A toothed belt has to be slipped over its pulley sideways, and afterwards must not wander off. This separate ring guards the pulley's open side in a pipe crawler's drive. Distances run outward from the pulley's outer face.

- Shaft: 7.98 mm diameter, turning at 76 rpm.
- Pulley: 18.3 mm outside diameter. The belt's back runs at 10.35 mm radius.
- Ball bearing: its face is at 1.3 mm. Only its inner ring, up to 10.6 mm diameter, may be touched.
- A fixed carrier, 16 mm inside diameter, has its face at 1.2 mm.
- The surrounding room is 23 mm in diameter.
- The ring fills the space between pulley and bearing, and sees only light side rubbing from the belt, in a dry, closed bay.
- 1,200 needed a year.

The job is a light guide ring that also acts as a spacer, so it is turned from 6061-T6 with a reamed 8 mm bore that slides over the shaft by hand.

At 22 mm diameter it stands 0.65 mm above the belt's back and still clears the surrounding room by 0.5 mm. The guide is 0.8 mm thick, which leaves nearly 0.4 mm to the fixed carrier. Filling the whole 1.3 mm at that diameter would run into the carrier.

A 10 mm boss therefore bridges the last 0.5 mm. It bears on the bearing's inner ring alone and stays clear of the shield. Bearing and pulley trap the ring from both sides, so it needs no fixing of its own.

The model, in FreeCAD:

```python
"""Pulley flange. Guides the belt's outer edge; its boss bears on the wheel bearing's inner ring."""

import FreeCAD as App
import Part
from FreeCAD import Vector

OUTER_BEARING = (8, 16, 5)  # 688
SHOULDER_X = 16.7
BEARING_X = 18
PULLEY_FLANGE_D, PULLEY_FLANGE_T, FLANGE_BOSS_D = 22, 0.8, 10  # the outer flange is loose, and goes on after the belt

flange = Part.makeCylinder(PULLEY_FLANGE_D / 2, PULLEY_FLANGE_T)
flange = flange.fuse(Part.makeCylinder(FLANGE_BOSS_D / 2, BEARING_X - SHOULDER_X))
flange = flange.cut(Part.makeCylinder(OUTER_BEARING[0] / 2, BEARING_X - SHOULDER_X))

result = flange.removeSplitter()
Part.show(result)
```
